A sensor mast and its guard stand on the front hatch of a tracked robot. Design that hatch cover; 20 are needed a year. Positions are (x forward, y left) in mm on the hull's centre line.

- Lies on a gasketed rim, with M5 screws down into it at (290, ±151), (410, ±151), (226, ±45) and (457, ±45).
- Mast at (352, 0): 80 mm spigot, 110 mm foot, four M4 screws from below on a 94 mm circle at 45°. The mast carries about 4 kg.
- Four guard feet, 36 along x by 70, centred at x 234 and 470, y ±118. Each is held by two M5 screws from above, 54 apart along y.
- Three M12 x 1.5 antenna sockets at (424, 52), (404, -72) and (300, -72).
- The next lid ends at x 209; fender webs stand 330 apart.
- Rain and mud, IP54. Blows on the guard arrive at its feet.

The guard feet set both the outline and the thickness. The front pair reaches x 488, past the hull's nose, so the lid runs out to there and supports them fully. At the rear it stops at x 212, 3 mm short of its neighbour. Its width of 324 mm leaves 3 mm to each fender web.

I make it 8 mm thick in 6061-T6. The guard's M5 screws then get ten turns of thread in the lid itself, and the antenna sockets five turns of M12 x 1.5, so no nuts hang over the electronics. A thick flat plate also keeps the gasket evenly pressed between screws 120 mm apart.

The outline and large openings are laser cut. Holes smaller than the plate is thick are drilled in a jig. The mast's hole is 80.2 mm, so its spigot centres it. Edges are broken for the hands that lift it, and the lid is powder coated.

CAD program (CadQuery, mm):

```python
"""Front lid."""

import math
import cadquery as cq

CUT_PLAY = 0.2  # on a laser-cut hole that takes a spigot or a welded pin
CLEAR = {3: 3.4, 4: 4.5, 5: 5.5, 6: 6.6, 8: 9, 10: 11}
HULL_Y = 165
WALL_T = 5
HULL_TOP = 430
INSIDE_Y = HULL_Y - WALL_T
RIM_W = 18
GASKET_T, GASKET_SQUEEZE = 2, 0.4  # EPDM of 40 Shore A
LID_Z = HULL_TOP + GASKET_T - GASKET_SQUEEZE
FRONT_LID = (212, 488)
FRONT_LID_T = 8
LID_SCREW_Y = INSIDE_Y - RIM_W / 2
FRONT_LID_SCREWS = [(x, s * y) for x, y in ((290, LID_SCREW_Y), (410, LID_SCREW_Y), (226, 45), (457, 45)) for s in (1, -1)]
PACK_X = 352
PLINTH_PILOT = 80
PLINTH_PCD = 94
DECK_PLATE_Z = LID_Z + FRONT_LID_T
GUARD_R = 180
GUARD_W = 26
GUARD_T = 10
FOOT_T = 8
FOOT_SCREWS = 54
LEG_AT = (GUARD_R - GUARD_W / 2) * math.cos(math.radians(45))
GUARD_Z = DECK_PLATE_Z + FOOT_T
BRACKET = (60, 36, 18)
RADIO_Z = 528
ANTENNAS = {"left": ("Radio antenna", "upper", 1, RADIO_Z), "right": ("Radio antenna", "lower", 1, RADIO_Z), "stop": ("Stop antenna", "upper", -1, 630)}  # piece, arch, leg, height
ANTENNA_SOCKET_R = 88


def square(pcd):
    """Four holes on a circle, at 45 degrees."""
    return [(x * pcd / 2 / math.sqrt(2), y * pcd / 2 / math.sqrt(2)) for x in (-1, 1) for y in (-1, 1)]


FEET = [(PACK_X + x * LEG_AT, y * LEG_AT) for x in (-1, 1) for y in (-1, 1)]
FOOT_HOLES = [(x, y + s * FOOT_SCREWS / 2) for x, y in FEET for s in (-1, 1)]
ARCHES = {
    "upper": cq.Plane(origin=(PACK_X, 0, GUARD_Z), xDir=(1, 1, 0), normal=(1, -1, 0)),
    "lower": cq.Plane(origin=(PACK_X, 0, GUARD_Z), xDir=(1, -1, 0), normal=(-1, -1, 0)),
}
ANTENNA_SOCKETS = {
    name: ARCHES[which].toWorldCoords((leg * ANTENNA_SOCKET_R, 0, (GUARD_T + BRACKET[2]) / 2)).toTuple()[:2]
    for name, (_, which, leg, _) in ANTENNAS.items()
}
PLINTH_SCREWS = [(PACK_X + x, y) for x, y in square(PLINTH_PCD)]

lid = (
    cq.Workplane("XY")
    .box(FRONT_LID[1] - FRONT_LID[0], 2 * INSIDE_Y + 4, FRONT_LID_T, centered=(True, True, False))
    .edges("|Z")
    .fillet(6)
    .translate((sum(FRONT_LID) / 2, 0, 0))
)

# each set of holes goes through the plate
for places, d in (
    (FRONT_LID_SCREWS, CLEAR[5]),
    ([(PACK_X, 0)], PLINTH_PILOT + CUT_PLAY),
    (PLINTH_SCREWS, CLEAR[4]),
    (FOOT_HOLES, 5),
    (list(ANTENNA_SOCKETS.values()), 12),  # M12 x 1.5
):
    lid = lid.cut(cq.Workplane("XY").pushPoints(places).circle(d / 2).extrude(FRONT_LID_T))

result = lid
```
